An operator's desk swivels on top of a hollow steel post. This part closes the post and is the bearing plate between the two friction washers of the swivel.

- Post: 50 x 100 mm outside, 3 mm wall, corners of 6 mm radius. The swivel axis is its centre line, the datum here.
- The desk's hub has a 26 mm spigot that reaches 7 mm below the hub's face. Below that it narrows to a 25 mm thread.
- A friction washer, 42 mm across and 2 mm thick, lies above the part and another below it. Springs press them together with about 400 N.
- A steel stop pin, 16 mm in diameter, is to stand on top, 37 mm from the axis along the post's long side.
- Hand load: 100 N pressed down on the desk 200 mm from the axis.
- Forty are needed each year.

This is a flat plate that guides a spigot and gives two washers a face to rub on, so it is laser-cut from S235 and welded to the post.

Its outline is that of the post, 50 x 100 mm with 6 mm corners, so the weld runs round a flush edge. The hole is 26.3 mm, which leaves the spigot 0.15 mm all round.

The upper washer uses 2 mm of the spigot's 7 mm, so 5 mm are left for guiding. At 6 mm thick the plate uses all of them, and the spigot doesn't reach the lower washer.

The washers end 21 mm from the axis, and the post's long walls begin at 22 mm. Sideways tilting load from the desk thus passes almost straight into those walls, while the springs' forces cancel across the plate. Between the stop pin and the plate's end 5 mm remain for the pin's weld. Paint is masked where the washers rub.

The part in CadQuery (millimetres):

```python
"""Arm cap."""

import cadquery as cq

ARM_WALL = 3
ARM_POST = (50, 100)
ARM_CAP_T = 6
HUB_SPIGOT = 26

result = (
    cq.Workplane("XY")
    .rect(*ARM_POST)
    .extrude(ARM_CAP_T)
    .edges("|Z")
    .fillet(2 * ARM_WALL)
    .faces(">Z")
    .workplane(origin=(0, 0, ARM_CAP_T))
    .hole(HUB_SPIGOT + 0.3)
)
```
